- **What it does:** absorbs sound behind an end panel of a generator set's canopy. The set may make 75 dB(A) at 7 m, and a house faces one end.
- **Where:** one pattern for two panels, the lower one at the air outlet and the upper one at the air intake. Heights are from the axis of the panel's two grips; widths from its middle.
- **Room on the lower panel:** from -462 mm, above a floor flange, to +564 mm, under a folded lip.
- **Room on the upper panel:** between folded lips, from -472 to +536 mm.
- **Sides:** flanges of the canopy start at 705 mm each way. The lining passes between them whenever the panel is taken off.
- **Grips:** at 400 mm each way, in panel holes of 100 x 50 mm; their bodies reach 22.5 mm behind the sheet.
- **Air:** up to 69 °C at the outlet, with rain.
- **Yearly need:** 600.

One lining has to suit two panels, so its height comes from the room that both share: -462 to +536 mm. It runs from -450 to +525 mm, which leaves 12 and 11 mm. At 1,390 mm wide it clears the canopy's flanges by 10 mm a side, and the panel comes off without tearing the foam.

The material is water-repellent melamine foam. It absorbs sound, bears 69 °C and doesn't soak up the rain. It is glued to the panel.

The thickness is 25 mm. That is a quarter wavelength at 343 / (4 x 0.025) = 3,400 Hz, so it works best on the higher notes and does little for the engine's low hum. The noise level is to be tested. The grips, 22.5 mm deep, also stay below the foam's surface.

Two cut-outs of 116 x 66 mm leave 8 mm round each grip's hole. Their corners have a 10 mm radius, which a router cutter can follow, and the same machine cuts the outline.

The part in FreeCAD (millimetres):

```python
"""End lining."""

import FreeCAD as App
import Part
from FreeCAD import Vector

FOAM = 25
LIP_Y = 700
END_LINING_Z = (-450, 525)
GRIP_Y = 400
GRIP_HOLE = (100, 50)
END_LINING_Y, GRIP_ROOM, GRIP_ROOM_R = LIP_Y - 5, (GRIP_HOLE[0] + 16, GRIP_HOLE[1] + 16), 10  # an end lining's half width, and its cut-outs for the grips

t = FOAM

lining = Part.makeBox(t, 2 * END_LINING_Y, END_LINING_Z[1] - END_LINING_Z[0], Vector(-t, -END_LINING_Y, END_LINING_Z[0]))
for y in (-GRIP_Y, GRIP_Y):
    room = Part.makeBox(t, GRIP_ROOM[0], GRIP_ROOM[1], Vector(-t, y - GRIP_ROOM[0] / 2, -GRIP_ROOM[1] / 2))
    room = room.makeFillet(GRIP_ROOM_R, [e for e in room.Edges if e.BoundBox.XLength > t / 2])
    lining = lining.cut(room)

result = lining
Part.show(result)
```
